- Carries the lower end of a punch tool's stripping spring, and lets the guide below be snapped on and pulled off by hand.
- Distances run downwards from the spring's seat.
- Spring: 56.5 mm outside, 35.5 mm inside. It presses with 2.2 to 6.1 kN, 9.1 kN if closed, and must be centred.
- Punch: a 26 mm stem passes through. Its 31.73 mm shoulder, with a 1 mm root radius, stops the collar at 9.5 mm.
- Guide: a recess 50.4 mm across with its floor at 2.5 mm; below that a lip of 39.4 mm bore at 4 to 4.5 mm, then a 40 mm socket from 5.5 to 10 mm.
- O-ring 36 × 2 mm, to snap in behind the lip.
- Several hundred strokes a minute, in oil.
- Quantity: 3,000 a year.

At rest the punch's shoulder holds the collar; during a stroke the guide does. Each needs its own face.

The 50 mm flange bears on the guide's recess. The spring's mean diameter, 46 mm, lies over that seat, so 2.5 mm of thickness is enough: during a stroke the wire presses straight through, and only the 2.2 kN at rest bends the flange. The spigot runs down to 9.5 mm to meet the shoulder, and a 1 mm chamfer in its bore clears the root radius.

Above the seat, a boss 34.5 mm across and 6 mm long centres the coil. The O-ring's groove has a 36.5 mm root, which squeezes the cord by 12% in the socket and 28% under the lip. That difference makes the snap.

All diameters are turned from bar in two set-ups. The spigot has 0.2 mm of play in the lip and the bore 0.3 mm on the stem, so nothing needs grinding after hardening. 42CrMo4 at 42 HRC stands up to the repeated blows on both faces, and blackening slows rust.

The part in build123d (millimetres):

```python
"""Spring collar. z = 0 is the spring's seat; z runs downwards as the tool is used, so the model stands on its head."""

from build123d import *

EDGE = 0.5  # broken edges
RECESS_D = 50.4
LIP_D = 39.4
STEM_D = 26
SPRING_D = 56.5
SPRING_WIRE = 10.5
BOSS_D = SPRING_D - 2 * SPRING_WIRE - 1  # centres the spring's lower end
BOSS_CHAMFER = 1
COLLAR_D, COLLAR_T, COLLAR_BOSS = RECESS_D - 0.4, 2.5, 6
SPIGOT_D, SPIGOT_L = LIP_D - 0.2, 7
COLLAR_BORE = STEM_D + 0.3
ORING_CORD = 2
ORING_ROOT, ORING_GROOVE_W, ORING_AT = 36.5, 2.7, 6.3  # squeezed by 12% in the socket and 28% under the lip


def corners(sketch, *points):
    """The corners of a sketch that lie at these points."""
    return [sketch.vertices().sort_by_distance(point)[0] for point in points]


bore, end = COLLAR_BORE / 2, COLLAR_T + SPIGOT_L
with BuildPart() as collar:
    with BuildSketch(Plane.XZ) as section:
        Polygon((bore, -COLLAR_BOSS), (BOSS_D / 2, -COLLAR_BOSS), (BOSS_D / 2, 0), (COLLAR_D / 2, 0),
                (COLLAR_D / 2, COLLAR_T), (SPIGOT_D / 2, COLLAR_T), (SPIGOT_D / 2, end), (bore, end), align=None)
        chamfer(corners(section, (BOSS_D / 2, -COLLAR_BOSS), (bore, end)), BOSS_CHAMFER)
        chamfer(corners(section, (bore, -COLLAR_BOSS), (SPIGOT_D / 2, end), (COLLAR_D / 2, COLLAR_T)), EDGE)
        with Locations((ORING_ROOT / 2, ORING_AT)):
            Rectangle(ORING_CORD, ORING_GROOVE_W, align=(Align.MIN, Align.CENTER), mode=Mode.SUBTRACT)
    revolve()

result = collar.part
```
